This cover closes the motor side of a robot's shoulder. It guards a servo motor from chips, mist and knocks, and comes off for motor changes.

Datum: the motor's axis on the cover's seat, x right and y up from outside. The seat's outline runs round two circles, radius 105 about (0, 0) and radius 53 about (52, -120). M5 threads are at (-97, -5), (46, 86) and (52, -165), behind a 1 mm seal.

The motor stands out of the seat: its body, within 74 mm of the axis, by 37 mm, and its encoder, 91 mm across, by 67 mm. Plugs point down, to 81 mm below the axis near the seat and 62 mm at the encoder, and their cables need room to bend. We make 300 a year and can pay for patterns, but not for dies.

A deep shell with a curved outline, 300 times a year and without dies, is a sand casting. A356 fills a 5 mm wall and keeps the cover light enough for one hand.

The shell is 88 mm deep. Its inside ends 83 mm from the seat, which leaves 16 mm beyond the encoder. The sides lean in gently for the first 46 mm, past the motor's body, and then steeply, because only the slimmer encoder is left. That slope also lets the pattern leave the sand.

The screws lie inside the outline, so each has an open flute, 18 mm wide at the screw, down to a seat 9 mm above the joint. A straight key reaches them, and the screws stay short. Only the rim, the three seats and their 5.5 mm holes are machined. Outer edges have 8 mm radii, and the outside is painted.

The part in FreeCAD (millimetres):

```python
"""Shoulder cover, where it would sit on the robot without its 1 mm seal: the brief's datum is at (-165, -98, 430), its x runs along x and its y along z, and the outside is towards -y."""

import math
import FreeCAD as App
import Part
from FreeCAD import Vector

SHOULDER_X, SHOULDER_Z = -165, 430
DRAFT = 1.2
STOCK = 2.5  # on cast faces that are machined
CLEARANCE = 5.5
GASKET = 1


def polar(radius, angle):
    return radius * math.cos(math.radians(angle)), radius * math.sin(math.radians(angle))


def lean(height, angle=DRAFT):
    return abs(height) * math.tan(math.radians(angle))


# The cover is drawn lying down: x, z and -y of the robot are x, y and z here
BARREL_R = 107
SHOULDER_SEAM = 98
DROP = [(SHOULDER_X, SHOULDER_Z, BARREL_R), (SHOULDER_X + BARREL_R - 55, 310, 55)]  # x, z and radius of the two circles round which the housing behind the cover runs
COVER_WALL, COVER_BOSS, SPOT_FACE = 5, 20, 10
SCALLOP, WIDE_SCALLOP = 13, 18  # width of the flutes at the screws: the one that COVER_BOSS suits, and this cover's
SHOULDER_COVER = [(SHOULDER_SEAM, 2), (144, 8), (186, 37)]  # height, and how far inside the housing's outline
GRIP = 10 - GASKET  # from the joint face to the screw heads
SHOULDER_BOLTS = [(SHOULDER_X + u, SHOULDER_Z + v, way) for (u, v), way in
                  [(polar(97, 183), 183), (polar(97, 62), 62), ((52, -165), -90)]]  # x, z and the way out


def band(circles, height, inset=0):
    """The outline of a band laid anticlockwise round (u, v, radius)."""
    circles = [(Vector(u, v, height), radius - inset) for u, v, radius in circles]
    normals = []
    for (a, ra), (b, rb) in zip(circles, circles[1:] + circles[:1]):
        normals.append(math.degrees(math.atan2((b - a).y, (b - a).x) - math.acos((ra - rb) / (b - a).Length)))
    edges = []
    for k, (centre, radius) in enumerate(circles):
        start, end = normals[k - 1], normals[k]
        sweep = (end - start) % 360
        points = [centre + Vector(*polar(radius, start + sweep * share)) for share in (0, 0.5, 1)]
        edges.append(Part.Arc(*points).toShape())
        following, size = circles[(k + 1) % len(circles)]
        edges.append(Part.LineSegment(points[2], following + Vector(*polar(size, end))).toShape())
    return Part.Wire(edges)


def tapered(circles, steps):
    """Straight walls through (height, inset)."""
    return Part.makeLoft([band(circles, height, inset) for height, inset in steps], True, True)


def edges_on(part, height):
    return [e for e in part.Edges if all(abs(v.Z - height) < 0.01 for v in e.Vertexes)]


def scallops(height, wide):
    """Open flutes in a cover's side, down to the screws' seats."""
    flutes = []
    for u, v, way in SHOULDER_BOLTS:
        out = polar(14, way)
        flutes.append(tapered([(u, v, wide / 2), (u + out[0], v + out[1], wide / 2 + 3)],
                              [(SHOULDER_SEAM + GRIP + 2, 0), (SHOULDER_SEAM + height, -lean(height - GRIP))]))
    return flutes


def cover_bosses(height, wide):
    """Bosses that widen with the draft, their seams turned outwards."""
    r = (COVER_BOSS + wide - SCALLOP) / 2
    bosses = []
    for u, v, way in SHOULDER_BOLTS:
        base = Vector(u, v, SHOULDER_SEAM - STOCK)
        boss = Part.makeCone(r, r + lean(height), height, base)
        boss.rotate(base, Vector(0, 0, 1), way)
        bosses.append(boss)
    return bosses


(seam, wide), (knee, narrow), (end, flat) = SHOULDER_COVER
seam, wide = seam - STOCK, wide - 0.3

outside = tapered(DROP, [(seam, wide), (knee, narrow), (end, flat)])
outside = outside.makeFillet(8, edges_on(outside, knee) + edges_on(outside, end))
for flute in scallops(90, WIDE_SCALLOP):
    outside = outside.cut(flute)

core = tapered(DROP, [(seam, wide + COVER_WALL), (knee - 1, narrow + COVER_WALL), (end - COVER_WALL, flat + 3)])
for boss in cover_bosses(90, WIDE_SCALLOP):
    core = core.cut(boss)

cover = outside.cut(core)

# Machine the joint face, the clearance holes and the seats of the screws
cover = cover.cut(Part.makeCylinder(400, 3 * STOCK, Vector(SHOULDER_X, SHOULDER_Z, SHOULDER_SEAM - 3 * STOCK)))
for u, v, way in SHOULDER_BOLTS:
    cover = cover.cut(Part.makeCylinder(CLEARANCE / 2, GRIP, Vector(u, v, SHOULDER_SEAM)))
    cover = cover.cut(Part.makeCylinder(SPOT_FACE / 2, 3, Vector(u, v, SHOULDER_SEAM + GRIP)))

# Stand it up, with the outside towards -y
result = cover.removeSplitter()
result.rotate(Vector(0, 0, 0), Vector(1, 0, 0), 90)
Part.show(result)
```
